A benchtop pipettor is worked by a two-armed lever with a cross grip in front. This is its left arm.

Datum: the pivot axis, with the lever down.

- Pivot: a bush, 10 mm outside, with its flange on the inner side and 6.5 mm of length beyond it. The pivot screw's head sits just outside the bush and must not pinch the arm.
- Tie bar: end face tapped M5, 55.9 mm behind and 42.1 mm above.
- Grip: 16 mm bar tapped M5, 162.0 mm in front and 86.7 mm below. No screw head may stand out beside the hand.
- Flange, tie bar and grip all meet the arm's inner face in one plane.
- Deck: its top is 109 mm below the pivot and reaches 143 mm forward. Leave at least 10 mm above it.
- Load: 480 / 4 + 7.5 = 128 N at the grip, perhaps all on this arm.
- 200 a year, wiped with ethanol.

All three joints share one plane, so the arm can be flat: 6 mm 6061-T6 plate, cut by laser, with its holes drilled and reamed in a jig.

From the tie bar the arm runs straight through the pivot, sloping down at 37°. Carried straight on, its lower edge would be 120 mm below the pivot at the deck's front, inside the deck. So the arm has a knee, and its last 40 mm before the grip run level. The lower edge there clears the deck by about 13 mm.

The arm is 19 mm wide, which leaves 4.5 mm on each side of the 10 mm pivot hole. That is the weakest section, with a modulus of 308 mm³. The grip is 184 mm from the pivot, so 128 x 184 / 308 = 76 MPa at most, against a yield of about 275.

The plate is 0.5 mm thinner than the bush is long, so the pivot screw cannot pinch it. The grip's hole is countersunk on the outer face to sink the screw's head.

The model, in CadQuery:

```python
"""Left arm. Lies flat about its pivot, x to the rear and y up; its outer face, with the countersink, is underneath."""

from math import cos, radians, sin, tan
import cadquery as cq

CLEAR = {2: 2.4, 2.5: 2.9, 3: 3.4, 4: 4.5, 5: 5.5}
CONE = 2.24  # a countersunk head over its thread
BUSH_D = 10
ARM_T = 6
ARM_W = 19
ARM_REAR = 70
ARM_KNEE = 144
ARM_NOSE = 47
ARM_ANGLE = 37
KNEE_R = 12
ARM_WAY = cq.Vector(cos(radians(ARM_ANGLE)), sin(radians(ARM_ANGLE)))
REAR, KNEE = ARM_WAY * ARM_REAR, ARM_WAY * -ARM_KNEE
NOSE = KNEE - cq.Vector(ARM_NOSE, 0)


def arm_outline():
    down = cq.Vector(0, -1)  # square to the nose leg
    across = cq.Vector(ARM_WAY.y, -ARM_WAY.x)  # square to the rear leg
    mid_r = KNEE_R + ARM_W / 2
    outer_r = KNEE_R + ARM_W
    bend = KNEE + cq.Vector(-mid_r * tan(radians(ARM_ANGLE / 2)), mid_r)

    start = NOSE + down * (ARM_W / 2)
    outer_nose, outer_rear = bend + down * outer_r, bend + across * outer_r
    inner_nose, inner_rear = bend + down * KNEE_R, bend + across * KNEE_R
    rear_low, rear_high = REAR + across * (ARM_W / 2), REAR - across * (ARM_W / 2)
    nose_high = NOSE - down * (ARM_W / 2)

    return (
        cq.Workplane("XY")
        .moveTo(start.x, start.y)
        .lineTo(outer_nose.x, outer_nose.y)
        .tangentArcPoint(outer_rear, relative=False)
        .lineTo(rear_low.x, rear_low.y)
        .tangentArcPoint(rear_high, relative=False)
        .lineTo(inner_rear.x, inner_rear.y)
        .tangentArcPoint(inner_nose, relative=False)
        .lineTo(nose_high.x, nose_high.y)
        .tangentArcPoint(start, relative=False)
        .close()
    )


arm = arm_outline().extrude(ARM_T / 2, both=True)
arm = arm.faces(">Z").workplane(origin=(0, 0, 0)).hole(BUSH_D)
arm = arm.faces(">Z").workplane(origin=(REAR.x, REAR.y, 0)).hole(CLEAR[5])
arm = (
    arm.faces("<Z")
    .workplane(origin=(NOSE.x, NOSE.y, 0))
    .cskHole(CLEAR[5], CONE * 5, 90)
)

result = arm
```
